Please hang a small motor, shaft up, on the front of an upright plate. It spins a beater at up to 9,500 rpm, whose blades must reach 0.8 mm into a pouch behind the plate, so the shaft has to stay put.

Datum: the shaft's axis and the motor's mounting face. The plate's face stands 20 mm behind the axis, and its lower edge is 18.5 mm below the mounting face. It has M3 threads at x −14 and 7, 12.5 mm down, for cap screws with heads 5.5 mm wide and 3 high. Another such head sits at x 16 on the same level.

The motor is 27.7 mm across and weighs 80 g. It has a 10 mm boss, 2 mm high, and M2.5 threads 16 mm apart on the x line. The beater turns 6 mm above the mounting face. Leaked liquid and cleaning agents may reach the part. 1,000 a year.

Strength decides nothing here: the motor's 0.8 N on an 18.5 mm arm stresses the sheet by about 0.3 MPa. Stiffness does, as the blades' reach is counted in tenths.

I use an angle of 3.04 mm stainless steel 304, laser-cut and bent once. Aluminium would need 4.3 mm for the same stiffness, and the screw head at x 7 would then touch the motor. Stainless also stands up to leaks and wiping.

The shelf lies on the motor's face, with a 10.2 mm hole for the boss and 2.9 mm holes for its two screws. Shelf and pan heads take 3.04 + 2.1 = 5.1 of the 6 mm under the beater.

The upright leg has two 3.4 mm holes for the plate's threads. The bracket runs from x −19 to 12.5, which clears the neighbouring screw head by 0.75 mm. The bend's inside radius equals the thickness.

The model, in FreeCAD:

```python
"""Motor bracket."""

import math

import FreeCAD as App
import Part
from FreeCAD import Vector

CLEAR = {2.5: 2.9, 3: 3.4, 4: 4.5}
HEATER_Y = 241
PLATE_FOOT = 56
PITCH = 9
BLISTERS = [(50, 16, 30), *((32 - 2 * PITCH * k, 12, 22) for k in range(4))]  # x, width, height: lysis, wash, beads, first PCR, dilution
BEATER = (BLISTERS[0][0], 261)
SHELF_Z = 74.5
MOTOR_PITCH, BRACKET_T, BRACKET_X, BRACKET_SCREWS = 16, 3.04, (-19, 12.5), [(BEATER[0] + x, 62) for x in (-14, 7)]


def strip(x, y, foot, front, t):
    """The section at x of a sheet bent from an upright leg at y to a level one; y is its middle line, the top is at t, the inside radius is t."""
    bend = Vector(x, y + 1.5 * t, -t)

    def on_bend(radius, angle):
        a = math.radians(angle)
        return bend + Vector(0, radius * math.cos(a), radius * math.sin(a))

    outer = [on_bend(2 * t, a) for a in (180, 135, 90)]
    inner = [on_bend(t, a) for a in (90, 135, 180)]
    top, bottom = Vector(x, front, t), Vector(x, front, 0)
    foot_in, foot_out = Vector(x, y + t / 2, foot), Vector(x, y - t / 2, foot)
    edges = [
        Part.LineSegment(foot_out, outer[0]).toShape(),
        Part.Arc(*outer).toShape(),
        Part.LineSegment(outer[2], top).toShape(),
        Part.LineSegment(top, bottom).toShape(),
        Part.LineSegment(bottom, inner[0]).toShape(),
        Part.Arc(*inner).toShape(),
        Part.LineSegment(inner[2], foot_in).toShape(),
        Part.LineSegment(foot_in, foot_out).toShape(),
    ]
    return Part.Face(Part.Wire(edges))


back = HEATER_Y - BEATER[1] + BRACKET_T / 2
section = strip(BRACKET_X[0], back, PLATE_FOOT + 1 - SHELF_Z, 12, BRACKET_T)
bracket = section.extrude(Vector(BRACKET_X[1] - BRACKET_X[0], 0, 0))

holes = [Part.makeCylinder(10.2 / 2, BRACKET_T)]  # face of a size 385 motor
for x in (-MOTOR_PITCH / 2, MOTOR_PITCH / 2):
    holes.append(Part.makeCylinder(CLEAR[2.5] / 2, BRACKET_T, Vector(x, 0, 0)))
for x, z in BRACKET_SCREWS:
    start = Vector(x - BEATER[0], back - BRACKET_T, z - SHELF_Z)
    holes.append(Part.makeCylinder(CLEAR[3] / 2, 2 * BRACKET_T, start, Vector(0, 1, 0)))

result = bracket.cut(holes)
Part.show(result)
```
